This is the fixed core of an outer-rotor motor that drives a drone's propeller directly. It carries stator and bearings, and bolts to the arm. Heights are from the mounting face, on the rotor's axis.

1. Below: a 3 mm roof with an 18.1 mm centring hole. It is 32 mm wide across the arm and ends 27 mm beyond the axis. A 13 mm hole for the leads lies 20.5 mm off the axis, toward the arm. Four M3 screws on a 25 mm circle come up through it and reach 5 mm into the base.
2. Stator: bore 20.1 mm, from 5.5 to 21.5 mm high, bonded on. Its coil heads hang down to 3.4 mm and leave 33 mm free inside them.
3. Two bearings, 8 × 16 × 5 mm. The lower one's underside is at -1.5 mm, the upper one's top at 21.5 mm.
4. The spinning rim, 58 mm across, ends 4.5 mm up.
5. Three 3 mm leads go down side by side, 21 mm off the axis. Cooling air enters from below.
6. Loads: 74 N of lift and 2.3 N m.

Yearly need: 900.

Almost everything here is round about one axis, and both bearing seats must share it. So the base is turned from 6061-T6, and only the holes and vents are milled afterwards.

A 20 mm tube carries the stator outside and the bearings inside, with a 2 mm wall at the upper seat. The lower seat runs down into the pilot, where the wall is 1 mm. The seats are 15.99 mm for a light press. A land between them, 14 mm in bore and 13 mm long, stops both outer rings and puts the bearing centres 18 mm apart. The bond sees only 2.3 N m / 10 mm = 230 N over about 1,000 mm², or 0.23 MPa.

The flange is 54 mm across and 2.5 mm thick, which leaves 2 mm under the spinning rim. That is too thin for the screws, so a 31 mm boss inside the coil heads raises it to 5.5 mm. The boss is also the stator's seat. An 18 mm pilot, 1.5 mm deep, centres the motor. There are six slots of 14 × 5.6 mm. Four let air in beside the roof, which covers about a fifth of each. One lies over the roof's 13 mm hole and passes the leads, and the one opposite is shut by the roof.

The model, in CadQuery:

```python
"""Motor base."""

import math
import cadquery as cq

BASE_D = 54
BASE_T = 2.5
BASE_BOSS = (31, 5.5)
BASE_TUBE = (20, 21.5)
BASE_PILOT = (18, 1.5)
FOOT_CIRCLE, VENT, VENT_R, VENTS = 25, (14, 5.6), 21, 6  # the phase leads leave by the vent at -X, toward the arm
BEARING_D = 16
BEARING_W = 5
BEARING_LAND = 14
BEARING_PRESS = 0.01


def polar(r, angle):
    return r * math.cos(math.radians(angle)), r * math.sin(math.radians(angle))


def half_section(points):
    """The (radius, z) outline of a piece that is round about z."""
    return cq.Workplane("XZ").polyline(points).close()


FOOT_HOLES = [polar(FOOT_CIRCLE / 2, 45 + 90 * k) for k in range(4)]

(boss_d, boss_z), (tube_d, tube_z), (pilot_d, pilot_t), seat, land = BASE_BOSS, BASE_TUBE, BASE_PILOT, (BEARING_D - BEARING_PRESS) / 2, BEARING_LAND / 2
base = half_section([(seat + 0.3, -pilot_t), (pilot_d / 2 - 0.3, -pilot_t), (pilot_d / 2, 0.3 - pilot_t), (pilot_d / 2, 0), (BASE_D / 2 - 0.5, 0), (BASE_D / 2, 0.5),
                     (BASE_D / 2, BASE_T), (boss_d / 2, BASE_T), (boss_d / 2, boss_z), (tube_d / 2, boss_z), (tube_d / 2, tube_z - 0.5), (tube_d / 2 - 0.5, tube_z),
                     (seat + 0.3, tube_z), (seat, tube_z - 0.3), (seat, tube_z - BEARING_W), (land, tube_z - BEARING_W), (land, BEARING_W - pilot_t),
                     (seat, BEARING_W - pilot_t), (seat, 0.3 - pilot_t)]).revolve(360, (0, 0, 0), (0, 1, 0))
base = base.cut(cq.Workplane("XY").pushPoints(FOOT_HOLES).circle(1.5).extrude(boss_z))  # tapped M3
base = base.cut(cq.Workplane("XY").polarArray(VENT_R, 0, 360, VENTS).slot2D(*VENT, 90).extrude(BASE_T))

result = base
```
